A window in a 25 mm frame plate, 390 wide and 180 high, lets cables and hoses through and must be closed round them. They arrive with plugs fitted, so the closure parts into a lower and an upper piece. You design the lower one; the upper follows your edge.

From the window's centre (across, up), the ways and the holes that their slit grommets need, in 10 mm plate:

- 16 mm: (−152, 60)
- 12 mm: (−126, 60), (−102, 60), (−32, 60), (−12, 60), (8, 60), (28, 60)
- 26 mm: (−66, −19)
- 20 mm: (54, −24), (84, −24)
- 30 mm: (118, −59), (162, −59)

M8 threads for your piece are at (±212, −45), and for the upper one at (±212, 45). Splash and dust are the only loads. Twelve a year.

Every cable must be laid in from above, so the parting edge has to pass through the centre of every way. It therefore runs in steps: up to the row of signal cables at +60, down to the power cables, and lowest at the two hoses. Each step falls midway between neighbouring holes. The piece keeps half of each hole, and its edge lies 0.25 mm below the centres, which leaves a 0.5 mm seam.

At both ends the edge returns to mid-height, so each half keeps its own two screws. Mine has 9 mm holes at (±212, −45).

The plate is 456 mm wide and reaches 103 mm below the centre. It laps the frame by 33 mm at the sides and 13 mm at the bottom.

The grommets fix the thickness at 10 mm. Mild steel is enough. A laser cuts the stepped edge as cheaply as a straight one, and paint protects it.

The part in OpenSCAD (millimetres):

```openscad
// Cable plate, the lower piece. The window's centre lies at x = 250, y = 1215, and the face toward the frame on z = 0.

$fn = 96;

E_TRAY_Z = 1100;
TRAY_T = 6;
E_TOP = E_TRAY_Z + TRAY_T;
UPPER_WINDOW = [250, 1215];  // centre
CABLE_PLATE = [456, 206];  // over the upper windows, in halves
CABLE_PLATE_SCREWS = [[-212, -45], [212, -45]];
PARTING = 0.5;
GUIDE_T = 10;
CLEAR_8 = 9;

// Grommet holes
SMALL_GROMMET = 12;
GROMMET = 16;
LEAD_GROMMET = 20;
LARGE_GROMMET = 26;
HOSE_GROMMET = 30;

DISTRIBUTION_UNIT_Y = 170;
CONVERTER_Y = 362;

// Cable ways from front to rear: x, y, hole
ways = [
    [98, 1275, GROMMET],  // trunk
    [124, 1275, SMALL_GROMMET],  // valves
    [148, 1275, SMALL_GROMMET],  // pump
    [DISTRIBUTION_UNIT_Y + 14, E_TOP + 90, LARGE_GROMMET],  // generator
    [218, 1275, SMALL_GROMMET],  // control
    [238, 1275, SMALL_GROMMET],  // stop
    [258, 1275, SMALL_GROMMET],  // switch
    [278, 1275, SMALL_GROMMET],  // aerial
    [CONVERTER_Y - 58, E_TOP + 85, LEAD_GROMMET],  // plus
    [CONVERTER_Y - 28, E_TOP + 85, LEAD_GROMMET],  // minus
    [CONVERTER_Y + 6, E_TOP + 50, HOSE_GROMMET],  // converter out
    [CONVERTER_Y + 50, E_TOP + 50, HOSE_GROMMET],  // converter in
];

half = -1;
gap = half * PARTING / 2;
ends = [for (end = [-1, 1]) [UPPER_WINDOW[0] + end * CABLE_PLATE[0] / 2, UPPER_WINDOW[1], 80]];
stops = concat([ends[0]], ways, [ends[1]]);

// The seam runs through the centres of the ways and steps midway between neighbours
steps = [
    for (i = [0 : len(stops) - 2])
        let (a = stops[i], b = stops[i + 1])
            if (a[1] != b[1])
                let (x = (a[0] + a[2] / 2 + b[0] - b[2] / 2) / 2 - sign(b[1] - a[1]) * gap)
                    each [[x, a[1] + gap], [x, b[1] + gap]]
];
edge_y = UPPER_WINDOW[1] + half * CABLE_PLATE[1] / 2;
outline = concat(
    [[ends[0][0], ends[0][1] + gap]],
    steps,
    [[ends[1][0], ends[1][1] + gap], [ends[1][0], edge_y], [ends[0][0], edge_y]]
);

module screw_holes() {
    translate(UPPER_WINDOW)
        for (spot = CABLE_PLATE_SCREWS)
            translate(spot)
                circle(d = CLEAR_8);
}

module way_holes() {
    for (way = ways)
        translate([way[0], way[1]])
            circle(d = way[2]);
}

linear_extrude(height = GUIDE_T)
    difference() {
        polygon(outline);
        screw_holes();
        way_holes();
    }
```
